Water collected in the bowl of a compressed air filter has to leave through a hand-operated valve, and this stem is its moving member: it rises 2.5 mm to open and leads the water into a soft hose of 5 mm bore. Measured down from the bowl's inner floor, it runs in an 8.4 mm hole to 7.6 mm, then in an 8.2 mm hole with flats 6.7 mm apart to 11 mm, where a 12 mm retaining clip for a 6 mm groove ends the lift; a captive nut drives it by an M8 × 1.25 thread between 15 and 22.8 mm and ends at 26 mm. A 7 × 2 mm O-ring seals on the floor and a 6 × 1.5 mm one in the hole, against 20 bar, with oily water at 5 to 50 °C; we need 60,000 a year.

Supply pressure holds this valve shut: on the seat ring's 9 mm mean diameter, 20 bar gives π/4 × 9² × 2 = 127 N, which the nut must overcome. At the cross-hole about 14 mm² of section is left, so opening puts roughly 9 MPa into it. Acetal bears that, hardly swells in water and slides well. It is injection moulded in a tool parted along the axis, with a pin for the bore; tumbling clears flash from the seal grooves.

The 13 mm head covers the seat ring. A step above the flats lands in the bowl and leaves the ring 1.6 mm of height, a 20% squeeze however hard the nut is turned.

Flats 6.5 mm apart stop the stem turning with the nut. They run on through the thread, so it can pass the keyed hole from above. At full lift the 2.2 mm cross-hole stands level with the floor, while the lower ring stays in its hole. The 6.4 mm barb stretches the hose to grip it.

The part in build123d (millimetres):

```python
"""Drain stem. Its origin is on the bowl's floor."""

from build123d import *

BOWL_FLOOR = -90
BOWL_BOSS = 11
BARB_D = 6.4
HANG = 124
DRAIN_BORE = 8.4
DRAIN_DEPTH = 7.6
DRAIN_D = 8
DRAIN_AF = 6.5
DRAIN_LIFT = 2.5
DRAIN_RING = 5.7
UNDER = (Align.CENTER, Align.CENTER, Align.MAX)
CUT = Mode.SUBTRACT


def turned(*points):
    """An outline of (radius, height) revolved about z; a third number rounds that corner."""
    with BuildPart() as part:
        with BuildSketch(Plane.XZ) as outline:
            Polygon(*[p[:2] for p in points], align=None)
            for r, z, radius in (p for p in points if len(p) == 3):
                fillet(outline.vertices().sort_by_distance((r, z, 0))[0], radius)
        revolve(axis=Axis.Z)
    return part.part


def drain_bore():
    return turned((0, -HANG - BOWL_FLOOR), (1.85, -HANG - BOWL_FLOOR), (1.5, -1), (0, -1))


land, r, clip, end = DRAIN_BORE / 2 - 0.15, DRAIN_D / 2, -BOWL_BOSS - DRAIN_LIFT, -HANG - BOWL_FLOOR
with BuildPart() as stem:
    add(turned((0, 3.8), (6.5, 3.4), (6.5, 1.6), (3.5, 1.6), (3.5, -0.2), (land, -0.4), (land, -1), (3, -1.2), (3, -3.8), (land, -3.9),
               (land, 1 - DRAIN_RING), (3, 0.95 - DRAIN_RING), (3, -0.95 - DRAIN_RING), (land, -1 - DRAIN_RING), (land, -DRAIN_DEPTH), (r, -DRAIN_DEPTH),
               (r, clip), (3, clip), (3, clip - 0.75), (r, clip - 0.75), (r, end + 9), (2.7, end + 8), (2.7, end + 4), (BARB_D / 2, end + 3.8), (2.6, end), (0, end)))
    with Locations((0, 0, -DRAIN_DEPTH)), GridLocations(DRAIN_AF + 2, 0, 2, 1):
        Box(2, DRAIN_BORE, -end, align=UNDER, mode=CUT)
    add(drain_bore(), mode=CUT)
    with Locations((0, 0, -2.5)):
        Cylinder(1.1, DRAIN_BORE, rotation=(0, 90, 0), mode=CUT)

result = stem.part
```
